The holding magnets of a welding carriage hang on an upright steel rod, 9.96 mm thick, that a crank raises by 12 mm. This part guides the rod and is also the stop for its head. It sits in a reamed 14 mm hole through a cast aluminium bridge 17 mm thick; zero is the bridge's top. With the magnets down, the head's flat underside, 22 mm long and 10 mm wide, has to rest 2.5 mm above zero.

A 3 mm deck lies on the bridge and leaves a 24 mm hole round the part. Below the bridge, keep within 5 mm, because the magnets' yoke comes up there. The head may land with the magnets' full 390 N, and the crank pushes the rod sideways as it turns. It's worked by hand a few dozen times a day, in dusty air. We build 300 carriages a year.

This is a flanged bush. The flange is 2.5 mm thick, which sets the head's resting height, and 22 mm across, as long as the head's flat underside; that leaves 1 mm all round in the deck's hole. The head rests on about 120 mm² of it, so 390 N press with 3.3 MPa.

The body is 18 mm long. With the flange it guides the rod over two of its diameters, which keeps it from cocking under the crank's side push, and it comes out only 1 mm below the bridge.

Phosphor bronze runs well on steel at this slow, occasional stroke and stands the knocks on the flange. The outside is 0.03 mm under the hole, for retaining compound: a press fit would close the reamed bore, which has only 0.04 mm of play. It is turned from bar and reamed, with lead-ins at both ends of the bore.

The part in build123d (millimetres):

```python
"""Magnet bush. Guides the pull rod, whose head rests on its flange."""

from build123d import *

LEAD_IN = 0.3
BONDED = 0.03
PULL_D, BUSH_D, BUSH_L, BUSH_FLANGE_D, BUSH_FLANGE = 10, 14, 18, 22, 2.5


def turned(*outline):
    """The solid that an outline of (radius, z) sweeps about z."""
    with BuildPart() as part:
        with BuildSketch(Plane.XZ):
            Polygon(*outline, align=None)
        revolve(axis=Axis.Z)
    return part.part


bore = PULL_D
outside = BUSH_D
length = BUSH_L
flange_d = BUSH_FLANGE_D
flange_t = BUSH_FLANGE

r, seat = bore / 2, (outside - BONDED) / 2

result = turned((r + LEAD_IN, -length), (seat - 0.3, -length), (seat, 0.8 - length), (seat, 0), (flange_d / 2, 0), (flange_d / 2, flange_t - 0.3),
              (flange_d / 2 - 0.3, flange_t), (r + LEAD_IN, flange_t), (r, flange_t - LEAD_IN), (r, LEAD_IN - length))
```
